Inside a robot's ball head, this part turns on the neck and holds a tilting camera. Datum: pan axis z crosses tilt axis x; the face looks to -y; mm.

- Bearings, bore 20, 7 wide, tops at z = -66.9 and -77.9; the lower must slide under 40 N preload.
- Gear, bore 20.09 with flats 17.55 apart, z = -95 to -87, 0.05 N m; circlip 20 x 1.2 at z = -98.
- Shell floor z = -57.8 to -55.6, with an opening whose corners, radius 3.05, are centred on (±12.5, ±12.5); below it a 2.2 plate with 3.3 holes at (±12.5, ±12.5) and a 23.8 bore.
- Stepper: ears on x = 31.5, holes y = ±17.5, z = -8.
- Bush: flange on x = -27, body 9.5, screws y = ±10.
- Cradle: its hub, 9 across, reaches x = 27.5 on the tilt axis and comes in from above; stop it at about 35 degrees up by its finger (5 wide, 24 long, 16.5 degrees behind straight down), and 20 down by its edge (y = -18, z = -17).
- Plug 11.8 x 4.5 passes down the axis; two 2.6 looms are tied above.
- Lifting: 0.86 N m. Damp air. 10,000 a year.

One moulding holds both axes, so their alignment does not depend on screws. Glass-filled PBT keeps its size in damp air. The spindle is turned after moulding: 20.01 mm for the upper bearing, which is pressed on, and 19.94 mm for the lower, which slides so that the preload reaches it.

The bore is 13.5 mm, because the plug measures 12.6 mm over its corners. Flats 17.4 mm apart key the gear and leave a wall of 1.95 mm at the lower end and 1.76 mm at their top, since the bore widens upward for draft. The bore's lower mouth is rounded to 1 mm for the wires.

The arms are 2.2 mm thick at the top and thicker toward the foot, for draft. A web at y = -10 joins them, stops the cradle both ways and has slots for the cable tie. Fingers nest the stepper's ears, so its shaft lands on the tilt axis without setting.

Four bosses reach 2 mm into the shell's 2.2 mm floor. They key it, and still let the screws clamp it.

The part in FreeCAD (millimetres):

```python
"""Yoke, as finished. As moulded, it has stock on its spindle.

The origin is the brief's datum. DECK_Z, BEARINGS_Z, GEAR_Z and CLIP_Z are heights above the table; less HEAD_Z, they are the brief's z.
"""

import math
import FreeCAD as App
import Part
from FreeCAD import Vector

WALL = 2.2
DRAFT, LEAST_DRAFT = 1, 0.75  # ribs and bosses; flat seats and pilot holes
PLAY = 0.15  # round a located moulding
LEAD, LEAD_ANGLE = 0.8, 30  # length and slope of a lead-in
NIP = 0.2  # by which a boss falls short, so that its screw clamps the wall beside it
SMALL_D = 2.2
SMALL_L = 6.5
SMALL_BOSS = 4.6
SCREW_D = 2.9
SCREW_L = 9.5
SCREW_BOSS = 5.8
MOTOR_SCREW_D, MOTOR_SCREW_L, MOTOR_BOSS = 3.5, 9.5, 7
FILLED_PILOT = 0.88  # of the screw's diameter, in glass-filled PBT
DECK_Z = 153.6
BEARING_BORE = 20
BEARING_W = 7
BEARING_SPACE = 4
BEARING_Z = DECK_Z - BEARING_W
BEARINGS_Z = (BEARING_Z, DECK_Z + BEARING_SPACE)
GEAR_Z = 136.5
GEAR_KEYED = 8
WASHER_H = 0.9
SHIM_T = 0.5
CLIP_T = 1.2
CLIP_GROOVE = 19
CLIP_SLOT = 1.3
CLIP_Z = GEAR_Z - WASHER_H - 2 * SHIM_T - CLIP_T
CAN_OFFSET = 8
EAR_PITCH = 35
EAR_W = 7
NEST_W, NEST_T, NEST_H = 1.4, 1.6, 1.6  # fingers on the motors' bosses, which locate the ears
HEAD_Z = 231.5
FLOOR_Z = -55.6  # inside the rear shell
YOKE_R, YOKE_T, ARM_X, ARM_FOOT, ARM_TOP, ARM_T, ARM_DRAFT = 26.5, 2.5, 24.5, 10, 9, 2.2, 0.6
YOKE_SCREWS = [(x, y) for x in (-12.5, 12.5) for y in (-12.5, 12.5)]
SHOULDER_D, THROAT_D, SPINDLE_FLATS, SPINDLE_END = 23, 17, 17.4, 2.5
SPINDLE_BORE, BORE_EDGE = 13.5, 1  # passes a 5-way JST PH plug, 11.8 x 4.5; its mouth is rounded for the looms
PRESS_D = BEARING_BORE + 0.01  # js7: the upper bearing is pressed on
SPINDLE_D = BEARING_BORE - 0.06  # js7: the lower bearing slides under the wave washer, with 0.04 to 0.07 of play
SHOULDER_Z = BEARINGS_Z[1] + BEARING_W - HEAD_Z
PRESS_Z = SHOULDER_Z - BEARING_W
WEB_Y, WEB_Z, WEB_T = -10, -19, 1.8  # stiffens the arms, and stops the cradle
TILT_MOTOR_X, BUSH_X = 31.5, -27
ARM_SLOT = 11
BUSH_D = 9.5
BUSH_SCREW = 10
LOOM_D = 2.6  # each bundle
TIE_W = 2.5
TIE_INSIDE = 4.8
ANCHOR_W = 10
ANCHOR_WAIST = 6
YOKE_TIE_DROP = 13  # from the top of the web
ORIGIN = Vector(0, 0, 0)
X, Y, Z = Vector(1, 0, 0), Vector(0, 1, 0), Vector(0, 0, 1)
UP, DOWN = Vector(0, 0, 1), Vector(0, 0, -1)
FAR = 300  # past every piece


def tan(degrees):
    return math.tan(math.radians(degrees))


def post(d, length, tip=ORIGIN, way=DOWN, draft=DRAFT):
    """A drafted boss or pin. Its tip is d across, and it grows along way."""
    return Part.makeCone(d / 2, d / 2 + length * tan(draft), length, tip, way)


def pilot(d, depth, mouth=ORIGIN, way=DOWN):
    """A cored hole for a thread-forming screw. It narrows along way from its mouth."""
    return post(d, depth, mouth, way, -LEAST_DRAFT)


def rib(w, h, length, draft=DRAFT):
    """A drafted rib. Its tip, w by h, lies at z = 0, and it grows toward -z."""
    grow = length * tan(draft)
    wedge = Part.makeWedge(-w / 2, 0, -h / 2, -h / 2 - grow, -w / 2 - grow,
                           w / 2, length, h / 2, h / 2 + grow, w / 2 + grow)
    return wedge.rotated(ORIGIN, X, -90)


def polygon_face(points):
    return Part.Face(Part.makePolygon(points + points[:1]))


def turned(points):
    """The solid of revolution about z with this outline of (radius, z)."""
    return polygon_face([Vector(r, 0, z) for r, z in points]).revolve(ORIGIN, Z, 360)


def tie_slots():
    """The two slots in the web that a cable tie passes."""
    w = (ANCHOR_W - ANCHOR_WAIST) / 2 + 2 * PLAY
    h = TIE_W + 1
    y = WEB_Y - (TIE_INSIDE - LOOM_D) / 2
    z = WEB_Z - YOKE_TIE_DROP
    return [Part.makeBox(w, TIE_INSIDE, h, Vector(way * (ANCHOR_WAIST + w) / 2 - w / 2, y - TIE_INSIDE / 2, z - h / 2))
            for way in (-1, 1)]


def motor_boss(length):
    """A boss with three fingers that nest a stepper's ear. The ear lies on z = 0 and points to +x."""
    a = (EAR_W + PLAY) / 2
    b = a + LEAD * tan(LEAD_ANGLE)
    side = [Vector(0, -a, 0), Vector(0, -a, NEST_H - LEAD), Vector(0, -b, NEST_H)]
    other = [Vector(0, b, NEST_H), Vector(0, a, NEST_H - LEAD), Vector(0, a, 0)]
    ear_end = polygon_face([ORIGIN] + side + [Vector(0, 0, NEST_H)]).revolve(ORIGIN, Z, 180)
    ear = polygon_face(side + other).extrude(Vector(-EAR_W, 0, 0)).fuse(ear_end).removeSplitter()
    finger = rib(1.5 * NEST_T, NEST_W, length + NEST_H).translated(Vector(EAR_W / 2 + NEST_T / 4, 0, NEST_H))
    fingers = [finger.rotated(ORIGIN, Z, angle) for angle in (-90, 0, 90)]
    boss = post(MOTOR_BOSS, length)
    return boss.fuse([f.cut(ear) for f in fingers]).removeSplitter()


def arm(way):
    """A yoke arm, its outline drawn in y and z."""
    ear = EAR_PITCH / 2 + EAR_W / 2 + NEST_T + 1
    half, low, high = (ear, -CAN_OFFSET - 6, 4) if way > 0 else (BUSH_SCREW + 4.5, -8, ARM_TOP)
    corner = 6
    mid = corner * (1 - math.sqrt(0.5))

    def at(y, z):
        return Vector(way * ARM_X, y, z)

    def line(*points):
        return Part.makePolygon([at(y, z) for y, z in points]).Edges

    def arc(*points):
        return [Part.Arc(*[at(y, z) for y, z in points]).toShape()]

    edges = line((-half, high - corner), (-half, low), (-ARM_FOOT, FLOOR_Z + YOKE_T + 2), (-ARM_FOOT, FLOOR_Z),
                 (ARM_FOOT, FLOOR_Z), (ARM_FOOT, FLOOR_Z + YOKE_T + 2), (half, low), (half, high - corner))
    edges += arc((half, high - corner), (half - mid, high - mid), (half - corner, high))
    if way > 0:
        s = ARM_SLOT / 2
        edges += line((half - corner, high), (s, high), (s, 0))
        edges += arc((s, 0), (0, -s), (-s, 0))
        edges += line((-s, 0), (-s, high), (corner - half, high))
    else:
        edges += line((half - corner, high), (corner - half, high))
    edges += arc((corner - half, high), (mid - half, high - mid), (-half, high - corner))
    return Part.Face(Part.Wire(edges)).extrude(Vector(-way * 2 * ARM_T, 0, 0))


def between_arms():
    """The room between the yoke's arms, which widens upward."""
    room = rib(2 * (ARM_X - ARM_T - (ARM_TOP - FLOOR_Z) * tan(ARM_DRAFT)), FAR, FAR / 2, ARM_DRAFT)
    return room.rotated(ORIGIN, X, 180).translated(Vector(0, 0, FLOOR_Z))


stock = 0

groove = CLIP_Z + CLIP_T - CLIP_SLOT - HEAD_Z
end, r, bore = groove - SPINDLE_END, SPINDLE_D / 2 + stock, SPINDLE_BORE / 2
top, inside, pressed = FLOOR_Z + YOKE_T, ARM_X - ARM_T, PRESS_D / 2 + stock

room = between_arms()
arms = [arm(way).cut(room) for way in (-1, 1)]

plate = Part.makeCylinder(YOKE_R, YOKE_T, Vector(0, 0, FLOOR_Z))
plate = plate.common(Part.makeBox(2 * ARM_X, FAR, YOKE_T, Vector(-ARM_X, -FAR / 2, FLOOR_Z)))
web = rib(2 * inside, WEB_T, WEB_Z - top, ARM_DRAFT).translated(Vector(0, WEB_Y, WEB_Z))
yoke = plate.fuse(arms + [web]).removeSplitter()
yoke = yoke.cut(tie_slots())

foot = FLOOR_Z - WALL + NIP  # the bosses stop short of the plate below, so that it clamps the shell
boss_top = foot + SCREW_L - WALL
bosses = [post(SCREW_BOSS, boss_top - top, Vector(x, y, boss_top)) for x, y in YOKE_SCREWS]
bosses += [post(SCREW_BOSS, FLOOR_Z - foot, Vector(x, y, foot), UP) for x, y in YOKE_SCREWS]
yoke = yoke.fuse(bosses).removeSplitter()
yoke = yoke.cut([pilot(FILLED_PILOT * SCREW_D, SCREW_L, Vector(x, y, foot), UP) for x, y in YOKE_SCREWS])

# the spindle takes two ball bearings 6804 and circlip DIN 471 20 x 1.2
spindle = turned([(0, FLOOR_Z), (SHOULDER_D / 2 + 0.28, FLOOR_Z), (SHOULDER_D / 2, SHOULDER_Z), (pressed, SHOULDER_Z),
                  (pressed, PRESS_Z), (r, PRESS_Z - LEAD), (r, groove + CLIP_SLOT),
                  (CLIP_GROOVE / 2, groove + CLIP_SLOT), (CLIP_GROOVE / 2, groove), (r, groove),
                  (r, end + 0.6 + stock), (r - 0.6 - stock, end), (0, end)])
throat = turned([(0, top), (THROAT_D / 2 + 0.3, top), (THROAT_D / 2, SHOULDER_Z + 4), (bore + 0.45, SHOULDER_Z + 1),
                 (bore, end), (0, end)])
yoke = yoke.fuse(spindle).removeSplitter().cut(throat)
mouth = [e for e in yoke.Edges if isinstance(e.Curve, Part.Circle)
         and abs(e.Curve.Center.z - end) < 0.01 and abs(e.Curve.Radius - bore) < 0.01]
yoke = yoke.makeFillet(BORE_EDGE, mouth)

# flats for the pan gear
flats_z = GEAR_Z + GEAR_KEYED + 1 - HEAD_Z
yoke = yoke.cut([Part.makeBox(2, SPINDLE_D, SPINDLE_D,
                              Vector(way * (SPINDLE_FLATS / 2 + 1) - 1, -SPINDLE_D / 2, flats_z - SPINDLE_D))
                 for way in (-1, 1)])

boss = motor_boss(TILT_MOTOR_X - ARM_X)
motor_bosses, motor_pilots = [], []
for way in (-1, 1):
    spot = Vector(TILT_MOTOR_X, way * EAR_PITCH / 2, -CAN_OFFSET)
    place = App.Placement(spot, App.Rotation(Y, 90) * App.Rotation(Z, way * 90))
    motor_bosses.append(boss.transformed(place.toMatrix()))
    motor_pilots.append(pilot(FILLED_PILOT * MOTOR_SCREW_D, 2 * MOTOR_SCREW_L, spot, Vector(-1, 0, 0)))
yoke = yoke.fuse(motor_bosses).removeSplitter().cut(motor_pilots)

bush = Vector(BUSH_X, 0, 0)
bush_screws = [Vector(BUSH_X, y, 0) for y in (-BUSH_SCREW, BUSH_SCREW)]
bush_bosses = [post(BUSH_D + 3, -BUSH_X - ARM_X, bush, X)]
bush_bosses += [post(SMALL_BOSS, -BUSH_X - ARM_X, p, X) for p in bush_screws]
bush_holes = [Part.makeCylinder(BUSH_D / 2 + 0.1, SMALL_L, bush, X)]
bush_holes += [pilot(FILLED_PILOT * SMALL_D, SMALL_L, p, X) for p in bush_screws]
yoke = yoke.fuse(bush_bosses).removeSplitter().cut(bush_holes)

result = yoke.removeSplitter()
Part.show(result)
```
